Fixed frame of a small air slide; 1,500 a year. Millimetres from the front face and centreline.
- Two 9.5 shafts, at ±25.4, each run in two ball bearings, 15.88 × 22.2, one near each end, loads to 144 N.
- At each exit: an 18.5 rubber bumper with a 19 bead 1.5 to 2.0 deep, its foot 3.2 deep on an 18 × 1.6 washer. Blow 1,270 N, kept off the bearing.
- Cylinder between the shafts: shoulder at 32.8, 11.1 nose 11.5 long with a 4.0 nut in front, head 15.88 across flats. Its top port, at 42.7, takes a fitting. Thrust 160 N.
- A 21.6 wide coupler dips 3.3 in, its nut 17.4.
- Below: 1/4-28 holes at 31.75, ±15.88, also passing #10 screws from above; 1/8 in dowels at 39.6, ±17.45.
- Narrow sides: #6-32 at 7.9, 37.9 and 67.9, in rows ±7.9 from mid-thickness.
- Room: 85 wide, 30 thick.

The body must hold four bearings in line and take blows and thrust in little thickness. I mill it from 6061-T6 bar, 76.2 × 73.0 × 25.4 mm, and hard anodise it.

Two legs carry the bearings and a web carries the cylinder, which gives an H with a pocket at each end. A 15.9 mm bore right through would cut the 1/4-28 holes, so the seats are bored from both ends to 27.3 mm. A 10.4 mm reamed way joins them and lines them up.

Each 18.3 mm bumper counterbore ends in a ledge 4.8 mm deep. The washer rests there, 0.3 mm clear of the bearing. A 19.2 mm groove catches the bead.

The cylinder's seat is 16.1 mm wide, so the head's flats cannot turn. A 19 mm relief clears the port's fitting.

The outer side holes lie over the bearing seats. They narrow to 2.2 mm at the bottom, which keeps 0.4 mm of wall.

CAD program (FreeCAD, mm):

```python
"""Body. x runs back from the front face, y across the shafts from the centreline, z up from mid-thickness: the mounting face is at -12.7, the top at +12.7."""

import math

import FreeCAD as App
import Part
from FreeCAD import Vector

INCH = 25.4
EDGE = 0.4  # chamfer on corners
BREAK = 0.25  # chamfer that only breaks an edge
MOUTH = 0.3  # chamfer at the mouths of small holes
LEAD_IN = 0.5  # chamfer on the hole for the cylinder's nose
UNC_6 = (3.5, 2.7)  # 6-32: thread and drill diameters
UNF_1_4 = (1 / 4 * INCH, 5.5)  # 1/4-28
CBORE_10_DEPTH = 5.2
TAP_ROOM = 2.4  # drilled depth beyond a blind thread
DOWEL_D, DOWEL_DEPTH, DOWEL_PITCH = 3.19, 1 / 4 * INCH, 34.9  # slip fit for 1/8 in dowels
DOWEL_DRILL, REAM_ROOM = 3.0, 0.8
BODY_L, BODY_W, BODY_T = 3 * INCH, 23 / 8 * INCH, 1 * INCH
SHAFT_PITCH = 2 * INCH
FRONT_POCKET_W, REAR_POCKET_W, POCKET_R = 1 * INCH, 9 / 8 * INCH, 1 / 8 * INCH
WEB_FRONT, WEB_BACK = 1 * INCH, 1.5 * INCH
PORT_AT = 42.7  # the front port faces the top
RELIEF_D = 19  # clears a fitting in that port
MOUNT_AT, MOUNT_PITCH, MOUNT_THREAD_L = 1.25 * INCH, 1.25 * INCH, 1 / 2 * INCH
MOUNT_CBORE_D = 8.7  # for a No. 10 cap screw from the top
BODY_DOWEL_AT = 39.6
ROW_PITCH = 5 / 8 * INCH  # between the rows of holes in the body's narrow sides
SIDE_FIRST, SIDE_PITCH, SIDE_COUNT = 7.9, 30, 3
SIDE_THREAD_L, TAP_LEAD = 0.2 * INCH, 1.6  # the middle holes are tapped deeper by the tap's lead
SIDE_DRILL_L, CHIP_ROOM_D, CHIP_ROOM_L = 5.6, 2.2, 6.3  # over the bearing seats a bottoming tap ends at 0.20 in, above a narrower chip room
SHAFT_WAY_D = 10.4  # reamed through, to line the rear seats up with the front ones
CYLINDER_SEAT_AT, NOSE_HOLE_D = 32.8, 11.2
CYLINDER_SEAT_W, CYLINDER_SEAT_TOP, CYLINDER_SEAT_R = 16.1, 11, 5.2  # takes the head's flats, and only with the port to the top
BEARING_D = 5 / 8 * INCH
BEARING_L = 7 / 8 * INCH
BUMPER_SUNK = 3.2
BUMPER_SEAT_D = 18.3
SNAP_GROOVE_AT, SNAP_GROOVE_D, SNAP_GROOVE_W = 1.4, 19.2, 1.5
WASHER_T = 1.6
BEARING_PLAY = 0.3  # between washer and bearing
LEDGE_DEPTH = BUMPER_SUNK + WASHER_T
SEAT_DEPTH = LEDGE_DEPTH + BEARING_PLAY + BEARING_L
SIDES = (-1, 1)
SHAFT_LINES = [side * SHAFT_PITCH / 2 for side in SIDES]
MOUNT_HOLES = [(MOUNT_AT, side * MOUNT_PITCH / 2) for side in SIDES]
BODY_DOWELS = [(BODY_DOWEL_AT, side * DOWEL_PITCH / 2) for side in SIDES]
SIDE_HOLES = [(SIDE_FIRST + k * SIDE_PITCH, row * ROW_PITCH / 2) for row in SIDES for k in range(SIDE_COUNT)]
MIDDLE_HOLES = [(x, z) for x, z in SIDE_HOLES if SEAT_DEPTH < x < BODY_L - SEAT_DEPTH]
END_HOLES = [place for place in SIDE_HOLES if place not in MIDDLE_HOLES]
UP, DOWN = Vector(0, 0, 1), Vector(0, 0, -1)


def hole(at, outward, d, depth, mouth=MOUTH):
    """The tools for a hole with a chamfered mouth, from a point on a face that looks outward."""
    inward = outward * -1
    tools = [Part.makeCylinder(d / 2, depth, at, inward)]
    if mouth:
        tools.append(Part.makeCone(d / 2 + mouth, d / 2, mouth, at, inward))
    return tools


def tapped_hole(at, outward, thread, length, drilled=None):
    d, drill = thread
    return hole(at, outward, d, length) + hole(at, outward, drill, drilled or length + TAP_ROOM, mouth=0)


def dowel_hole(at, outward):
    return hole(at, outward, DOWEL_D, DOWEL_DEPTH) + hole(at, outward, DOWEL_DRILL, DOWEL_DEPTH + REAM_ROOM, mouth=0)


def flat_edges(part):
    """The edges of a prism's top and bottom faces."""
    return [e for e in part.Edges if abs(abs(e.CenterOfMass.z) - BODY_T / 2) < 1e-3]


def upright_edges(part):
    return [e for e in part.Edges if abs(e.CenterOfMass.z) < 1e-3]


def body_block():
    """Two legs and the web between them, with the relief round the front port."""
    bottom = -BODY_T / 2
    block = Part.makeBox(BODY_L, BODY_W, BODY_T, Vector(0, -BODY_W / 2, bottom))
    block = block.cut(Part.makeBox(WEB_FRONT, FRONT_POCKET_W, BODY_T, Vector(0, -FRONT_POCKET_W / 2, bottom)))
    block = block.cut(Part.makeBox(BODY_L - WEB_BACK, REAR_POCKET_W, BODY_T, Vector(WEB_BACK, -REAR_POCKET_W / 2, bottom)))
    block = block.makeFillet(POCKET_R, [e for e in upright_edges(block) if 1 < e.CenterOfMass.x < BODY_L - 1])
    corners = [e for e in upright_edges(block) if not 1 < e.CenterOfMass.x < BODY_L - 1]
    block = block.makeChamfer(EDGE, corners)
    return block.cut(Part.makeCylinder(RELIEF_D / 2, BODY_T, Vector(PORT_AT, 0, bottom)))


def cylinder_seat():
    """Round toward the mounting face, with straight sides toward the top."""
    def point(y, z):
        return Vector(CYLINDER_SEAT_AT, y, z)

    half = CYLINDER_SEAT_W / 2
    top = CYLINDER_SEAT_TOP
    y, z = half - CYLINDER_SEAT_R, top - CYLINDER_SEAT_R  # centre of the corner's arc
    mid = CYLINDER_SEAT_R * math.sqrt(0.5)
    outline = [
        Part.Arc(point(-half, 0), point(0, -half), point(half, 0)),
        Part.LineSegment(point(half, 0), point(half, z)),
        Part.Arc(point(half, z), point(y + mid, z + mid), point(y, top)),
        Part.LineSegment(point(y, top), point(-y, top)),
        Part.Arc(point(-y, top), point(-y - mid, z + mid), point(-half, z)),
        Part.LineSegment(point(-half, z), point(-half, 0)),
    ]
    face = Part.Face(Part.Wire([curve.toShape() for curve in outline]))
    return face.extrude(Vector(PORT_AT - CYLINDER_SEAT_AT, 0, 0))


def sides(pattern):
    return [(Vector(x, side * BODY_W / 2, z), Vector(0, side, 0)) for side in SIDES for x, z in pattern]


body = body_block()
body = body.makeChamfer(BREAK, flat_edges(body))
tools = []

# Bearing seats, the bumpers' counterbores and snap grooves, and the shafts' way between them
for line in SHAFT_LINES:
    tools += hole(Vector(0, line, 0), Vector(-1, 0, 0), SHAFT_WAY_D, BODY_L, mouth=0)
    for x, outward in ((0, Vector(-1, 0, 0)), (BODY_L, Vector(1, 0, 0))):
        end = Vector(x, line, 0)
        tools += hole(end, outward, BUMPER_SEAT_D, LEDGE_DEPTH)
        tools += hole(end - outward * LEDGE_DEPTH, outward, BEARING_D, SEAT_DEPTH - LEDGE_DEPTH)
        tools += hole(end - outward * SNAP_GROOVE_AT, outward, SNAP_GROOVE_D, SNAP_GROOVE_W, mouth=0)

# Seat of the cylinder, and the hole for its nose
tools.append(cylinder_seat())
tools += hole(Vector(CYLINDER_SEAT_AT, 0, 0), Vector(1, 0, 0), NOSE_HOLE_D, CYLINDER_SEAT_AT - WEB_FRONT, LEAD_IN)

# Mounting face: two 1/4-28 holes and two dowel holes; No. 10 counterbores from the top
for x, y in MOUNT_HOLES:
    tools += tapped_hole(Vector(x, y, -BODY_T / 2), DOWN, UNF_1_4, MOUNT_THREAD_L, BODY_T)
for x, y in BODY_DOWELS:
    tools += dowel_hole(Vector(x, y, -BODY_T / 2), DOWN)
for x, y in MOUNT_HOLES:
    tools += hole(Vector(x, y, BODY_T / 2), UP, MOUNT_CBORE_D, CBORE_10_DEPTH)

# Six 6-32 holes in each narrow side
for at, outward in sides(MIDDLE_HOLES):
    tools += tapped_hole(at, outward, UNC_6, SIDE_THREAD_L + TAP_LEAD)
for at, outward in sides(END_HOLES):
    tools += tapped_hole(at, outward, UNC_6, SIDE_THREAD_L, SIDE_DRILL_L)
    tools += hole(at, outward, CHIP_ROOM_D, CHIP_ROOM_L, mouth=0)

for tool in tools:
    body = body.cut(tool)

result = body.removeSplitter()
Part.show(result)
```
